The roof of a disc launcher, 102 mm above its deck. It ties the wall's posts together, covers the throwing wheel and holds the disc hopper. It sits high on a robot, so weight matters. Students' hands lean on the hopper.

Datum: deck edge y = 0; x/y in mm.
- Posts below, 4 mm wood screws: −370.1/117.9, −356.9/209.6, −243.5/393.4, −54.8/484.7, 173/490, −382/19, 128/21, 135/77. The outermost reaches x −392.
- Wheel: radius 100 round 10/110.
- Hopper: a tube 296 mm outside, passing down at 150/329. A 5 mm band glued round it, 306 mm outside, stands on the roof and fits between the blocks.
- Five blocks on top brace it. Each has two screws from below, 165.6 mm out from the hopper's centre and 40 mm to either side of 50°, 125°, 178°, 226° and 274°.
- A spring leaf below: two 4.2 screws, 166 and 176 mm out at 178°.

Discs pass underneath and must not catch. One a year.

This is a flat cover with wood screws from both faces, so it is routed from plywood. I choose 9 mm: about 275,000 mm² of it weighs 1.6 kg at 650 kg/m³, and 18 mm would double that at the top of the robot. Eight posts and the five hopper blocks stiffen it.

The plate spans x −412 to 325 and y 0 to 532. One back corner is a curve of 422 mm radius round the wheel's axis, which follows the wall and covers its posts. The front corner away from the wall is cut off at a slant.

The hopper's hole is 297 mm, 0.5 mm clear all round, so the blocks locate the tube.

The post screws are countersunk on top. Those for the blocks are countersunk underneath, where discs pass. The leaf's screws have 3 mm pilot holes right through, since 9 mm is little thread to spare.

CAD program (FreeCAD, mm):

```python
"""Upper plate. x and y count as in the brief; z = 0 is the plate's top face."""

import math
import FreeCAD as App
import Part
from FreeCAD import Vector

Z = Vector(0, 0, 1)
WOOD_HOLE = 4.2
WOOD_SINK = 8
PAN_PILOT = 3
DISC_D, PINCH = 279, 10
FLY_X = 10
FLY_Y = 110
TYRE_D = 200
WALL_R = TYRE_D / 2 + DISC_D - PINCH
WALL_T = 1.52
WOOD_BLOCK = (19, 38)
BLOCK_SCREW = 12
WALL_BLOCK_ANGLES, ENTRY_BLOCK_X, EXIT_BLOCK_Y = (177, 163, 130, 98), 185, 31
PLATE_POSTS = [(128, 21), (135, 77)]
EXIT_T = 12
UPPER_T, UPPER_R, UPPER_CORNER, UPPER_TIP_X, UPPER_KNEE = 9, 422, 25, 228, (325, 205)
HOPPER_BORE = 290
HOPPER_T = 3
BAND_T = 5
BAND_BORE = HOPPER_BORE + 2 * HOPPER_T + 0.2
HOPPER_X, HOPPER_Y = 150, FLY_Y + WALL_R - HOPPER_BORE / 2 - HOPPER_T - 2
CLEAT, CLEAT_SPAN, CLEAT_ANGLES = (25, 112), 80, (125, 178, 226, 274, 50)
FINGER_R = 151
FINGER_TURN = CLEAT_ANGLES[1]
FINGER_SCREW_X = (15, 25)


def polar(radius, angle, centre=(0, 0)):
    return centre[0] + radius * math.cos(math.radians(angle)), centre[1] + radius * math.sin(math.radians(angle))


def place(x, y, angle=0):
    """The place at x, y, turned about z."""
    return App.Placement(Vector(x, y, 0), App.Rotation(Z, angle))


def spot(placement, x, y):
    """The plate's x and y of a point given in a placement."""
    point = placement.multVec(Vector(x, y, 0))
    return point.x, point.y


def flat(spots, z=0):
    return [Vector(u, v, z) for u, v in spots]


FLY = (FLY_X, FLY_Y)
WALL_BLOCKS = [place(*FLY, angle) * place(WALL_R + WALL_T, 0) for angle in WALL_BLOCK_ANGLES]
WALL_BLOCKS.append(place(ENTRY_BLOCK_X, FLY_Y + WALL_R + WALL_T, 90))
EXIT_BRACKET = place(FLY_X - WALL_R - WALL_T, EXIT_BLOCK_Y, 180)
EXIT_BLOCK = EXIT_BRACKET * place(EXIT_T, 0)
BLOCK_SCREWS = [spot(block, WOOD_BLOCK[0] / 2, BLOCK_SCREW) for block in [*WALL_BLOCKS, EXIT_BLOCK]] + PLATE_POSTS
CLEATS = [place(HOPPER_X, HOPPER_Y, angle) * place(BAND_BORE / 2 + BAND_T + CLEAT[0] / 2, 0) for angle in CLEAT_ANGLES]
CLEAT_SCREWS = [spot(cleat, 0, k * CLEAT_SPAN / 2) for cleat in CLEATS for k in (-1, 1)]
FINGER_SCREWS = [polar(FINGER_R + x, FINGER_TURN, (HOPPER_X, HOPPER_Y)) for x in FINGER_SCREW_X]


def holes(d, depth, mouths, out=Z):
    """Holes from the points of a face that looks toward out."""
    return [Part.makeCylinder(d / 2, depth, mouth, out * -1) for mouth in mouths]


def sunk_holes(d, depth, sink, mouths, out=Z):
    sinks = [Part.makeCone(sink / 2, 0, sink / 2, mouth, out * -1) for mouth in mouths]
    return holes(d, depth, mouths, out) + sinks


def arc(centre, radius, start, end):
    points = flat(polar(radius, angle, centre) for angle in (start, (start + end) / 2, end))
    return Part.Arc(*points).toShape()


left, back = FLY_X - UPPER_R, FLY_Y + UPPER_R
front_edges = Part.makePolygon(flat([
    (left + UPPER_CORNER, 0),
    (UPPER_TIP_X, 0),
    UPPER_KNEE,
    (UPPER_KNEE[0], back),
    (left + UPPER_R, back),
])).Edges
left_edge = Part.makePolygon(flat([(left, back - UPPER_R), (left, UPPER_CORNER)])).Edges
outline = Part.Wire([
    *front_edges,
    arc((left + UPPER_R, back - UPPER_R), UPPER_R, 90, 180),
    *left_edge,
    arc((left + UPPER_CORNER, UPPER_CORNER), UPPER_CORNER, 180, 270),
])

piece = Part.Face(outline).extrude(Vector(0, 0, -UPPER_T))
piece = piece.cut(holes(HOPPER_BORE + 2 * HOPPER_T + 1, UPPER_T, [Vector(HOPPER_X, HOPPER_Y, 0)]))
piece = piece.cut(sunk_holes(WOOD_HOLE, UPPER_T, WOOD_SINK, flat(BLOCK_SCREWS)))
piece = piece.cut(sunk_holes(WOOD_HOLE, UPPER_T, WOOD_SINK, flat(CLEAT_SCREWS, -UPPER_T), Z * -1))
piece = piece.cut(holes(PAN_PILOT, UPPER_T, flat(FINGER_SCREWS)))

result = piece
Part.show(result)
```
